A chain hoist's wheel is wrapped by two guide halves that meet at its mid-plane. This is the half on the gear side. Coordinates are (rearward, up) from the load chain at wheel height; depth is from the mid-plane.

The wheel's axis is at (24, 0). The wheel is 56 across to depth 13, then 50 to depth 16. It goes in after this part, with its 52 mm bearing already on. Links are of 5 mm wire and 17 wide, alternately lying in the mid-plane and square to it. The chain rises at 0, rounds the wheel and leaves through (46.5, 8.2), slanting 20° rearward as it falls. It may arrive slightly twisted. A stripper, 6 mm thick and centred on the mid-plane, stands between the chain's two sides under the wheel; the lowest screw and both dowels hold it.

The housing's pocket spans -17.05 to 92.05 and -54.55 to 41.05, with R11 corners and its floor at depth 16. M6 screws pass at (-7, 30), (81, 30), (81, -22), (22, -45), and 6 mm dowels at (30, -35), (45, -45). The part must come out again for service. Gritty, rubbing duty; 600 a year.

Hard links rub here for years, so it is 42CrMo4, milled from toughened stock and then nitrided. Quenching it after milling could warp it by more than the 0.05 mm it has in the pocket; nitriding adds only about 0.01 mm a side. Every way opens at the joint face, and a cutter reaches all of them from one side.

- **Links in the mid-plane:** a recess 3.25 deep runs round the wheel and also takes the stripper between the chain's two sides. It leaves 1 mm beside the link on the straight runs, 0.8 round the wheel, where the links' corners stand out, and 0.75 on its flat.
- **Links square to it:** two ways 7 wide and 9.25 deep lead in and out, with the same room.
- **Mouths:** both deep ways flare over their last 12 mm, so their slopes turn a twisted link into its way.
- **Wheel:** a 57.5 mm room, 13.5 deep, and behind it a 53 mm hole right through. The 52 mm bearing passes that hole with the wheel.

The outline is 109 x 95.5 with R12 corners, 0.05 mm from the pocket on each side. A part that fits so closely cannot be gripped, so two M6 threads take pullers.

CAD program (FreeCAD, mm):

```python
"""Inner guide."""

import FreeCAD as App
import Part
from FreeCAD import Vector
import math


def polar(radius, angle, centre):
    return centre[0] + radius * math.cos(math.radians(angle)), centre[1] + radius * math.sin(math.radians(angle))


def rounded_box(u0, u1, v0, v1, r):
    """The four corner circles (u, v, radius) of a rectangle."""
    return [(u0 + r, v0 + r, r), (u1 - r, v0 + r, r), (u1 - r, v1 - r, r), (u0 + r, v1 - r, r)]


B6205 = (25, 52, 15)
SLACK_SLANT = 20  # degrees from the vertical; the slack side runs rearward as it falls
WHEEL_AXIS = (24, 0)  # y, z
GUIDE_HALF = 16
WHEEL_D = 56
WHEEL_HALF = 13
GUIDE_BOX = (-17, 92, -54.5, 41)  # y0, y1, z0, z1
GUIDE_OUTLINE = rounded_box(*GUIDE_BOX, 12)
WHEEL_ROOM = [(WHEEL_D + 1.5, WHEEL_HALF + 0.5), (B6205[1] + 1, GUIDE_HALF)]  # diameter, depth
STANDING_WAY, FLAT_WAY = (19, 3.25), (7, 9.25)  # width, depth in each half
FUNNEL = (12, 8, 10.5)  # each mouth flares from so far inside the guide, toward a circle so far under it, of this radius
GUIDE_SCREWS = [(-7, 30), (81, 30), (81, -22), (22, -45)]
GUIDE_PULLERS = [(81, 4), (16, -35)]
STRIPPER_PINS = [(30, -35), (45, -45)]


def point(p):
    """The point (y, z) in the face at x = 0."""
    return Vector(0, p[0], p[1])


def hull(circles):
    """The face round circles (u, v, radius), which are listed anticlockwise."""
    pairs = list(zip(circles, circles[1:] + circles[:1]))
    sides = [math.degrees(math.atan2(b[1] - a[1], b[0] - a[0]) - math.acos((a[2] - b[2]) / math.dist(a[:2], b[:2]))) for a, b in pairs]
    edges = []
    for k, (a, b) in enumerate(pairs):
        sweep = (sides[k] - sides[k - 1]) % 360
        edges.append(Part.Arc(*(point(polar(a[2], sides[k - 1] + sweep * f, a)) for f in (0, 0.5, 1))).toShape())
        edges.append(Part.makeLine(point(polar(a[2], sides[k], a)), point(polar(b[2], sides[k], b))))
    return Part.Face(Part.Wire(edges))


def slack_line(z, aside=0.0):
    """Where the slack side passes that height, `aside` of its middle toward the rear."""
    y0, z0 = polar(WHEEL_AXIS[0] + aside, SLACK_SLANT, WHEEL_AXIS)
    return y0 + (z0 - z) * math.tan(math.radians(SLACK_SLANT)), z


def standing_way():
    """The shallow way round the wheel for the standing links, which also takes the stripper."""
    half, low = STANDING_WAY[0] / 2, GUIDE_BOX[2] - 12
    edge = [point(p) for p in (
        (-half, low),
        (-half, 0),
        polar(WHEEL_AXIS[0] + half, 90, WHEEL_AXIS),
        polar(WHEEL_AXIS[0] + half, SLACK_SLANT, WHEEL_AXIS),
        slack_line(low, half),
    )]
    return Part.Face(Part.Wire([
        Part.makeLine(edge[0], edge[1]),
        Part.Arc(*edge[1:4]).toShape(),
        Part.makeLine(edge[3], edge[4]),
        Part.makeLine(edge[4], edge[0]),
    ]))


def flat_ways():
    """The two deep ways for the flat links, from the wheel's room out through the bottom."""
    r, low, high = FLAT_WAY[0] / 2, GUIDE_BOX[2] - 8, polar(WHEEL_AXIS[0], SLACK_SLANT, WHEEL_AXIS)
    return [hull([(*a, r), (*b, r)]) for a, b in (((0, 0), (0, low)), (high, slack_line(low)))]


def funnels():
    """The flared mouths of those ways, whose slopes turn a link into one way or the other."""
    high, low = GUIDE_BOX[2] + FUNNEL[0], GUIDE_BOX[2] - FUNNEL[1]
    return [hull([(*a, FLAT_WAY[0] / 2), (*b, FUNNEL[2])]) for a, b in (((0, high), (0, low)), (slack_line(high), slack_line(low)))]


def bore(at, d, depth):
    return Part.makeCylinder(d / 2, depth, point(at), Vector(-1, 0, 0))


guide = hull(GUIDE_OUTLINE).extrude(Vector(-GUIDE_HALF, 0, 0))
guide = guide.cut(standing_way().extrude(Vector(-STANDING_WAY[1], 0, 0)))
for face in flat_ways() + funnels():
    guide = guide.cut(face.extrude(Vector(-FLAT_WAY[1], 0, 0)))
for d, depth in WHEEL_ROOM:
    guide = guide.cut(bore(WHEEL_AXIS, d, depth))
for places, d in ((GUIDE_SCREWS, 6.6), (STRIPPER_PINS, 6.1), (GUIDE_PULLERS, 6)):
    for at in places:
        guide = guide.cut(bore(at, d, GUIDE_HALF))

result = guide.removeSplitter()
Part.show(result)
```
